Design the core for the right-hand fixing of an acetal fork that holds a machine tool in its magazine. The acetal is moulded round it and must not work loose.

Datum: the screw's axis at the mounting face; x outboard, y forward.

- An M6 screw with a 12 mm washer clamps the core to a flat plate at 5 N·m, about 4,200 N. Plastic must not take the clamp: in the 13.5 mm wide recess for the screw's head and washer, the fork's floor lies 0.2 mm nearer the plate than the core's lower face.
- A 6 m6 × 16 mm dowel pin at y = 10 is pressed in from the plate's side, down to an anvil level with the core's lower face. It must stand 6 mm proud.
- The fork's outer surfaces: side at x = 10.2 beside the screw, leaning outward 4.5° going forward; rear at y = −6.9 behind the screw and −5.8 at x = −10; a bevel between them from (5.5, −7.8) to (9.9, −3.8); a pocket at x = −13.7; a hollow from y = 21.7.

The fork passes on 75 N along the tool's axis, 75 mm ahead of the screw. Coolant and oil are present. We need 20,000 a year.

The pin fixes the height: 16 − 6 = 10 mm, from the plate to the washer, so the screw clamps through metal alone. The washer overlaps the rear edge a little and bears on about 74 mm²: 4,200 / 74 = 57 MPa, which zinc takes and acetal would creep under.

Die casting suits the irregular outline, which fills the room beside the screw and still leaves a skin of plastic. The die parts at mid-depth, with 1° of draft on the main outline.

The plastic needs something to grip. A rounded rim, 4 mm high, projects 1.5 to 2 mm at the front, the inboard side and the forward part of the outboard side, and stays buried. At the rear, where there is no room for a rim, two notches open through the edge. They stop halfway down and leave the washer's face whole. A slot and a round hole, cored 7 mm deep from below, fill with plastic and resist sliding.

The screw hole is 6.6 mm. The pin's bore is reamed through at 5.97 mm for a press fit, with a small lead at its mouth.

The model, in OpenSCAD:

```openscad
// Right insert.

$fn = 96;

DRAFT = 1;
EDGE_R = 0.5;
SCREW_HOLE_D = 6.6;
PIN_AHEAD = 10;
PIN_D = 6;
// Reamed right through; the pin is pressed down to the anvil
PIN_HOLE_D = PIN_D - 0.03;
PIN_LEAD = 0.2;
PIN_LEAD_ANGLE = 60;
INSERT_H = 10;  // reaches down to the screw's washer, so that it clamps through metal
CORE_DRAFT = 2.5;
INSERT_PARTING = -INSERT_H / 2;
PAD_CORNERS = [  // x, y, radius
    [-10.2, -4.1, 1.5], [3.2, -5.3, 0.5], [8.8, -0.7, 1], [9.6, 8.7, 1],
    [6.8, 10, 2], [6.8, 17.3, 2.5], [-10.2, 17.3, 2.5]
];
NOTCH_W = 2.8;
NOTCH_OFFSET = 5.7;
NOTCHES = [[-150, -90], [-30, -50]];  // bearing from the screw, way it opens
// Cored from below and filled by the plastic
KEY_SLOT = [-7, 10];
KEY_SLOT_L = 11;
KEY_HOLE = [6, 5.5];
KEY_W = 3;
KEY_DEPTH = 7;
// Buried rim at the front and sides, which the plastic grips
RIM_CORNER = [-11.7, -2];
RIM_W = 20;
RIM_L = 21.3;
RIM_H = 4;
RIM_R = 3;

ARC_STEPS = 24;
eps = 0.01;

function polar(r, angle) = r * [cos(angle), sin(angle)];
function heading(a, b) = atan2(b[1] - a[1], b[0] - a[0]);
function turn(from, to) = (to - from + 540) % 360 - 180;

// Outline of a counterclockwise polygon with rounded corners, moved inwards by the inset
function outline(corners, inset) = [
    for (i = [0 : len(corners) - 1])
        let (
            n = len(corners),
            p = corners[i],
            way = heading(corners[(i + n - 1) % n], p),
            bend = turn(way, heading(p, corners[(i + 1) % n])),
            r = sign(bend) * p[2],
            centre = [p[0], p[1]] - polar(r / cos(bend / 2), way - 90 + bend / 2)
        )
        for (k = [0 : ARC_STEPS])
            centre + polar(r - inset, way - 90 + bend * k / ARC_STEPS)
];

// The pad, widest at the parting plane and narrowing by the draft angle both ways
module pad() {
    levels = [-INSERT_H, INSERT_PARTING, 0];
    n = len(PAD_CORNERS) * (ARC_STEPS + 1);
    points = [
        for (z = levels)
            for (p = outline(PAD_CORNERS, abs(z - INSERT_PARTING) * tan(DRAFT)))
                [p[0], p[1], z]
    ];
    sides = [
        for (k = [0 : len(levels) - 2])
            for (i = [0 : n - 1])
                let (
                    j = (i + 1) % n,
                    low = k * n,
                    high = low + n
                )
                for (triangle = [[low + i, high + i, high + j], [low + i, high + j, low + j]])
                    triangle
    ];
    bottom = [for (i = [0 : n - 1]) i];
    top = [for (i = [n - 1 : -1 : 0]) (len(levels) - 1) * n + i];
    polyhedron(points = points, faces = concat([bottom], sides, [top]), convexity = 6);
}

// A drafted peg with the edge of its narrow end rounded
module rounded(r, height, angle = CORE_DRAFT) {
    x = r - (height - EDGE_R) * tan(angle) - EDGE_R / cos(angle);
    rotate_extrude()
        polygon(concat(
            [[0, 0], [r, 0]],
            [for (i = [0 : 11])
                [x, height - EDGE_R] + polar(EDGE_R, angle + (90 - angle) * i / 12)],
            [[x, height], [0, height]]
        ));
}

module rim() {
    translate([RIM_CORNER[0], RIM_CORNER[1], INSERT_PARTING])
        hull()
            for (x = [RIM_R, RIM_W - RIM_R], y = [RIM_R, RIM_L - RIM_R], side = [0, 1])
                translate([x, y, 0])
                    mirror([0, 0, side])
                        rounded(RIM_R, RIM_H / 2);
}

module notches() {
    for (notch = NOTCHES)
        translate([0, 0, INSERT_PARTING])
            hull()
                for (along = [0, 2 * NOTCH_W])
                    translate(polar(NOTCH_OFFSET, notch[0]) + polar(along, notch[1]))
                        cylinder(h = INSERT_H, r1 = NOTCH_W / 2,
                                 r2 = NOTCH_W / 2 + INSERT_H * tan(DRAFT));
}

module key() {
    translate([0, 0, -INSERT_H - eps])
        rounded(KEY_W / 2 + eps * tan(CORE_DRAFT), KEY_DEPTH + eps);
}

module keys() {
    translate(KEY_SLOT)
        hull()
            for (side = [-1, 1])
                translate([0, side * (KEY_SLOT_L - KEY_W) / 2, 0])
                    key();
    translate(KEY_HOLE)
        key();
}

// The right insert without its screw and pin holes
module insert_blank() {
    difference() {
        union() {
            rim();
            pad();
        }
        // The notches end halfway down, which leaves the washer a full seat
        notches();
        keys();
    }
}

module hole(d) {
    translate([0, 0, -INSERT_H - eps])
        cylinder(h = INSERT_H + 2 * eps, d = d);
}

module pin_hole() {
    lead_depth = PIN_LEAD / tan(PIN_LEAD_ANGLE / 2);
    hole(PIN_HOLE_D);
    translate([0, 0, -lead_depth])
        cylinder(h = lead_depth + eps, r1 = PIN_HOLE_D / 2,
                 r2 = PIN_HOLE_D / 2 + PIN_LEAD + eps * tan(PIN_LEAD_ANGLE / 2));
}

difference() {
    insert_blank();
    hole(SCREW_HOLE_D);
    translate([0, PIN_AHEAD, 0])
        pin_hole();
}
```
